Mechanics reach a drone's ignition unit, throttle servo and hoses through a hatchway on its back. Design the lid.

Datum: x forward, y to port, z up.
- The hatchway's rim leaves a recess of 123 x 67 mm, centred on x −163, y 0, with corners of about 3 mm. A ledge 2.5 mm wide runs round it, 1.6 mm below the outer surface behind x −170 and about 1.9 mm below it ahead of that.
- That surface is at z 294.6 at x −226, 297 at x −170 and 313.6 at x −100. Behind x −170 it falls 3 to 5 mm toward the sides; ahead of it, it is straight across. At x −169 it steps up, by 1.4 mm on the centre line and about 5 mm at the recess's sides; the ledge steps up likewise at x −167.4.
- The ledge has two pads on the centre line, at x −219 and −106, with 1.5 mm pilot holes square to the surface for 2 mm countersunk screws.
- The lid must lie flush in the airstream, keep rain off and come out without special tools.
- Light air loads only; engine vibration.
- 50 a year.

The surface runs almost level, steps up and then climbs toward the wing, with a crown on one part only. A flat or singly bent lid would stand proud, so the lid copies the surface. At 50 a year, sintered PA12 gives that shape with no tool; it is then filled and sprayed to match the skin.

The thickness is 1.6 mm on the level part and about 1.9 mm on the slope, the depth of the recess, so the lid sits flush on the ledge. Outside it measures 122.2 x 66.2 mm, which leaves a 0.4 mm gap to the rim all round for paint and for the scatter of a sintered part. The step needs such room too: the ledge's face lies at x −167.4, and if the lid's inner face lay there as well, a lid whose step came out 0.2 mm too far forward wouldn't seat with its screws in line. So that inner face lies 0.3 mm farther aft, at x −167.7, which leaves a wall of 1.3 mm.

Two screws, one at each end, are enough for light air loads. The ledge supports the whole edge against a push from outside, but suction is left to the screws: the full dynamic pressure at 30 m/s, 0.55 kPa, pulls at 122.2 x 66.2 mm with 4.5 N, about 2 N on each, which is little for a 2 mm screw in PA12. Their countersinks are 4 mm across at the surface and stand square to it, so the heads lie flush on both slopes.

A flush lid gives no grip. A notch for a fingernail, 16 mm long and about 5 mm deep in the port edge, would reach about 3 mm past the ledge and let rain in through a hole of about 16 x 3 mm. So the edge is left whole and laps the ledge by 2.1 mm all round; once the screws are out, a strip of tape pressed on the dry lid is enough to lift its 15 g or so. The room at the step still leaves a slit across the ledge at each side, 0.3 mm wide and up to about 5 mm high. A dab of waterproof grease fills it each time the lid goes on.

The part in FreeCAD (millimetres):

```python
"""Bay cover."""

import math

import FreeCAD as App
import Part
from FreeCAD import Vector

SKIN = 1.3
NOSE_X = 900
NOSE_Z = 199
HULL_RAKE = 2.5
BACK_DRAFT = 1.5
HULL = ((-240, 51, 211, 294, 2.8, 2.5), (-170, 62, 200, 297, 2.8, 2.5), (-100, 74, 190, 301, 2.8, 2.5), (0, 90, 178, 306, 2.8, 2.5),
        (100, 104, 168, 312, 2.8, 2.5), (200, 114, 160, 317, 2.8, 2.5), (300, 120, 154, 321, 2.8, 2.5), (390, 120, 151, 322, 2.8, 2.5),
        (480, 115, 149, 320, 2.8, 2.5), (570, 104, 148, 313, 2.8, 2.5), (660, 86, 149, 299, 2.8, 2.5), (740, 65, 152, 279, 2.8, 2.5),
        (800, 46, 157, 259, 2.6, 2.4), (850, 28, 166, 237, 2.4, 2.3), (878, 17, 176, 221, 2.2, 2.2), (893, 9, 187, 210, 2, 2),
        (898, 5, 193, 204, 2, 2), (900, 2, 197, 201, 2, 2))
WING_FOIL = (0.22, 0.28)
TRAIL_X = -170
TRAIL_Z = 297
INCIDENCE = 1
CENTRE_FOIL = WING_FOIL, 435, 352  # foil, chord, the chord that sets the thickness
PLY = 4
TANK_AFT = -96
BAY, BAY_SILL_Z, BAY_COVER_T, BAY_SCREW_IN = (-226, TANK_AFT - PLY, -35, 35), 285.5, 1.6, 7  # the opening over the engine bay
BAY_NOTCH_X = BAY[1] - TRAIL_X + 0.8


def sin(degrees):
    return math.sin(math.radians(degrees))


def cos(degrees):
    return math.cos(math.radians(degrees))


def tan(degrees):
    return math.tan(math.radians(degrees))


SIDES = (1, -1)  # port, starboard
CENTRE = App.Placement(Vector(TRAIL_X, 0, TRAIL_Z), App.Rotation(Vector(0, 1, 0), -INCIDENCE))


def block(x0, x1, y0, y1, z0, z1, r):
    """A box between limits, its upright edges rounded by r."""
    box = Part.makeBox(x1 - x0, y1 - y0, z1 - z0, Vector(x0, y0, z0))
    return box.makeFillet(r, [e for e in box.Edges if e.BoundBox.ZLength > 1])


def solve(f, low, high):
    """Where f changes its sign between low and high."""
    for _ in range(40):
        middle = (low + high) / 2
        low, high = (middle, high) if (f(middle) > 0) == (f(low) > 0) else (low, middle)
    return low


def parting(x):
    """Height of the fuselage's widest line."""
    return NOSE_Z + (NOSE_X - x) * tan(HULL_RAKE)


def row_slopes(rows):
    steps = [b[0] - a[0] for a, b in zip(rows, rows[1:])]
    rates = [[(v - u) / h for u, v in zip(a[1:], b[1:])] for a, b, h in zip(rows, rows[1:], steps)]
    return [rates[0], *([(p * k + q * h) / (h + k) for p, q in zip(a, b)] for a, b, h, k in zip(rates, rates[1:], steps, steps[1:])), rates[-1]]


def row_at(rows, x, depth=0):
    """Half width, bottom, top and the two fullnesses at x, at a depth under the surface."""
    slopes = row_slopes(rows)

    def smooth(x):
        k = min(max(sum(r[0] <= x for r in rows) - 1, 0), len(rows) - 2)
        h = rows[k + 1][0] - rows[k][0]
        t = (x - rows[k][0]) / h
        return [(1 + 2 * t) * (1 - t) ** 2 * a + t * (1 - t) ** 2 * h * p + t * t * (3 - 2 * t) * b + t * t * (t - 1) * h * q
                for a, b, p, q in zip(rows[k][1:], rows[k + 1][1:], *slopes[k:k + 2])]
    return [v + way * depth * math.hypot(1, b - a) for v, a, b, way in zip(smooth(x), smooth(x - 0.5), smooth(x + 0.5), (-1, 1, -1, 0, 0))]


def hoop(x, depth=0):
    """The fuselage's section at x, widest at the parting."""
    half, bottom, top, above, below = row_at(HULL, x, depth)
    mid, edges = parting(x), []
    for way, far, n in ((1, top, above), (-1, bottom, below)):
        turns = [180 * k / 16 for k in range(17)]
        reach = [(abs(cos(t)) ** n + abs(sin(t)) ** n) ** (-1 / n) for t in turns]
        lean, high = tan(BACK_DRAFT) * (way > 0), far - mid
        points = [Vector(x, (half - lean * high * r * sin(t)) * r * cos(t), mid + high * r * sin(t)) for t, r in zip(turns, reach)]
        ends = [Vector(0, -lean * high * math.pi / 16, up * high * math.pi / 16) for up in SIDES]
        curve = Part.BSplineCurve()
        curve.interpolate(Points=points, Parameters=[float(k) for k in range(17)], InitialTangent=ends[0], FinalTangent=ends[1])
        edges.append(curve.toShape())
    return Part.Wire(edges)


def body(x0, x1, depth=0, count=7):
    """A smooth solid through the sections from x0 to x1."""
    hoops = [hoop(x0 + (x1 - x0) * (1 - cos(180 * k / count)) / 2, depth) for k in range(count + 1)]
    return Part.makeLoft(hoops, True, False, False, 8)


def foil_point(foil, chord, bulk, u):
    """x, z at u (0 nose, 1 tail) on the upper face; bulk is the chord that sets the thickness."""
    nose, tail = foil

    def inside(u):
        s = u * u
        return chord - SKIN - (chord - 2 * SKIN) * s, bulk * u * (1 - s) * (nose * (1 - s) + tail * s) + 0.2 * s
    (x, z), (xa, za), (xb, zb) = inside(u), inside(u - 1e-4), inside(u + 1e-4)
    out = SKIN / math.hypot(xb - xa, zb - za)
    return x + out * (zb - za), z + out * (xa - xb)


def foil_u(foil, chord, bulk, x):
    return solve(lambda u: foil_point(foil, chord, bulk, u)[0] - x, 0, 1)


def foil_z(foil, chord, bulk, x):
    return foil_point(foil, chord, bulk, foil_u(foil, chord, bulk, x))[1]


def foil_edge(foil, chord, bulk, y, fore):
    """The upper face's line from x = fore to the tail."""
    u0 = foil_u(foil, chord, bulk, fore)
    steps = [k / 16 for k in range(17)]
    points = [Vector(x, y, z) for x, z in (foil_point(foil, chord, bulk, u0 + (1 - u0) * t) for t in steps)]
    curve = Part.BSplineCurve()
    curve.interpolate(Points=points, Parameters=steps)
    return curve.toShape()


def on_top(height, x):
    """A place on the centre line of a surface of that height, its Z pointing out of it."""
    lean = math.degrees(math.atan(height(x - 0.5) - height(x + 0.5)))
    return App.Placement(Vector(x, 0, height(x)), App.Rotation(Vector(0, 1, 0), lean))


BAY_SCREWS = [on_top(lambda x: row_at(HULL, x)[2], BAY[0] + BAY_SCREW_IN),
              CENTRE * on_top(lambda x: foil_z(*CENTRE_FOIL, x), BAY_NOTCH_X - BAY_SCREW_IN)]


def bay_roof(depth=0, play=0):
    """The back and the wing's trailing edge around the engine bay's opening, at a depth under them. Play sets the step farther aft."""
    x0, x1, y0, y1 = BAY
    edge = foil_edge(*CENTRE_FOIL, y0 - 5, BAY_NOTCH_X + 10)
    fore, tail = edge.valueAt(0), edge.valueAt(1)
    heel = tail + edge.tangentAt(1) * play
    outline = Part.makePolygon([tail, *([heel] if play else []), heel - Vector(0, 0, 20), fore - Vector(0, 0, 40), fore])
    profile = Part.Face(Part.Wire([edge, *outline.Edges]))
    place = CENTRE * App.Placement(Vector(depth, 0, -depth), App.Rotation())
    wing = profile.transformed(place.toMatrix()).extrude(Vector(0, y1 - y0 + 10, 0))
    return body(x0 - 6, TRAIL_X + 12, depth).fuse(wing).removeSplitter()


def countersink(place):
    head = Part.makeCone(1.15, 3, 1.85, Vector(0, 0, -0.85))
    shank = Part.makeCylinder(1.15, 3.15, Vector(0, 0, -4))
    return head.fuse(shank).transformed(place.toMatrix())


x0, x1, y0, y1 = BAY
inset = 1.9
cover = bay_roof().common(block(x0 + inset, x1 - inset, y0 + inset, y1 - inset, BAY_SILL_Z, 350, r=3))
cover = cover.cut(bay_roof(BAY_COVER_T, 0.3))  # clears the ledge's step by 0.3
for place in BAY_SCREWS:
    cover = cover.cut(countersink(place))

result = cover.removeSplitter()
Part.show(result)
```
